When a cleaning robot is dead or has to be parked, someone pushes it from behind with two hands. Design the handle for one hand; the other side uses the same piece turned over.

- It starts from an upright steel plate, 60 mm beside the machine's centre, in a welded-on flange 6 mm thick with a 25.4 mm hole.
- It carries a rubber grip 115 mm long for 25 mm tube and, inboard of it, a thumb switch whose clamp takes 18 mm of straight tube.
- The hand needs at least 80 mm between grip and plate.
- Room: 150 mm out from the plate, 300 mm from the machine's centre.
- Load: 220 N of push on one grip, at its outer end.
- Wet hands, damp store rooms; 400 a year.

Grip and switch both ask for 25 mm round tube, so the handle is one length of it with a single right-angle bend. S235 welds to the flange and is powder-coated with the plate.

The tube runs 115 mm out, which leaves about 98 mm between grip and plate. Then it turns sideways on a 60 mm radius, 2.4 times its diameter. The sideways leg ends 195 mm from the root. Past the bend 135 mm are straight: 18 for the switch, 115 for the grip and 2 to spare.

A push of 220 N at the outer end bends the root with 220 × 195 = 42,900 N mm. With a 2 mm wall the section modulus is 770 mm³, so the stress is 56 MPa, a quarter of the yield strength. Because the bend lies in one plane, the same piece turned over serves the other hand.

The model, in OpenSCAD:

```openscad
// Handle. The tube starts at the origin, on the plate's face, 60 mm beside the machine's centre; z points out of the plate and x away from that centre.

$fn = 192;
eps = 0.01;

HANDLE_X = 60;
HANDLE_OUT = 115;
HANDLE_END = 255;
HANDLE_R = 60;
HANDLE_TUBE = [25, 2];  // outer diameter, wall

// Round bar along the handle's path, longer by over at both ends
module bar(r, over = 0) {
    rise = HANDLE_OUT - HANDLE_R;
    reach = HANDLE_END - HANDLE_X - HANDLE_R;

    translate([0, 0, -over])
        cylinder(r = r, h = rise + over + eps);

    translate([HANDLE_R, 0, rise])
        rotate([90, 0, 180])
            rotate_extrude(angle = 90)
                translate([HANDLE_R, 0])
                    circle(r = r);

    translate([HANDLE_R - eps, 0, HANDLE_OUT])
        rotate([0, 90, 0])
            cylinder(r = r, h = reach + over + eps);
}

difference() {
    bar(HANDLE_TUBE[0] / 2);
    bar(HANDLE_TUBE[0] / 2 - HANDLE_TUBE[1], over = 1);
}
```
